Two lithium cells keep a robot arm's position memory alive, and they need a holder on the back of its connector plate. 400 a year.

The plate is 5 mm steel with two M3 threads 30 mm apart, one above the other. Measure from the point midway between them. Each cell is 14.5 mm in diameter, 50 mm long and weighs 19 g. It sits in a rubber-lined P-clip with a 10 mm band and an M4 hole, 16.25 mm from the cell's axis. The cells stand upright in line, with their middles 60 mm apart.

A motor stands 51 mm behind the plate. To one side the plate's window ends 12.5 mm from the threads; to the other, wires begin at 15 mm. The whole must pass through the window with the plate.

Cells are changed one at a time, by hand, with the plate hanging on its wires. Allow a push of 50 N.

The clips need a wall square to the plate, so the tray is a simple angle in 2 mm steel sheet, laser cut, bent once and zinc plated.

The foot is 16 deep, with two 3.4 holes 10 from the back of the wall. That puts the wall 10 from the threads, inside the window's 12.5, and the cells lie over the foot, short of the wires. The wall is 48 high against 51 of room, and 86 wide, so it backs both clips.

The clip holes are 60 apart and 22 above the plate. A cell's axis then lies at 22 + 16.25 = 38.25, and the clip's band ends just below the wall's edge.

Each 4 mm hole takes a pressed-in M4 stud. Nobody has to hold a screw from behind, and one nut frees one cell while the other stays connected.

A push of 50 N on one cell, at 38, loads about half the width: 1,900 N mm on 43 × 2²/6 = 29 mm³, or 66 MPa.

The part in build123d (millimetres):

```python
"""Battery tray. The connector plate's back is z = 0, y points up, and the point midway between its two threads is x = 10, y = 0."""

from build123d import *

CLEAR = {3: 3.4, 4: 4.5, 5: 5.5, 8: 9, 10: 11}
SHEET = 2
BEND_R = 2
TRAY = dict(foot=16, leg=48, wide=86, holes=[(10, -15), (10, 15)])
TRAY_CLIPS = [(22, -30), (22, 30)]
STUD = (4, 10)


def angle_part(foot, leg, wide, holes):
    """A bent angle: the foot lies on z = 0 along +x, the leg's back on x = 0."""
    with BuildPart() as angle:
        with BuildSketch(Plane.XZ) as section:
            Polygon((0, 0), (foot, 0), (foot, SHEET), (SHEET, SHEET), (SHEET, leg), (0, leg), align=None)
            fillet(section.vertices().sort_by_distance((0, 0))[1], BEND_R)
            fillet(section.vertices().sort_by_distance((0, 0))[0], BEND_R + SHEET)
        extrude(amount=wide / 2, both=True)
    return angle.part


angle = angle_part(**TRAY)
with BuildPart() as tray:
    add(angle)
    with Locations(*TRAY["holes"]):
        Hole(CLEAR[3] / 2)
    with BuildSketch(Plane.YZ):  # for the studs of the cell clips
        with Locations(*[(y, z) for z, y in TRAY_CLIPS]):
            Circle(STUD[0] / 2)
    extrude(amount=SHEET, mode=Mode.SUBTRACT)

result = tray.part
```
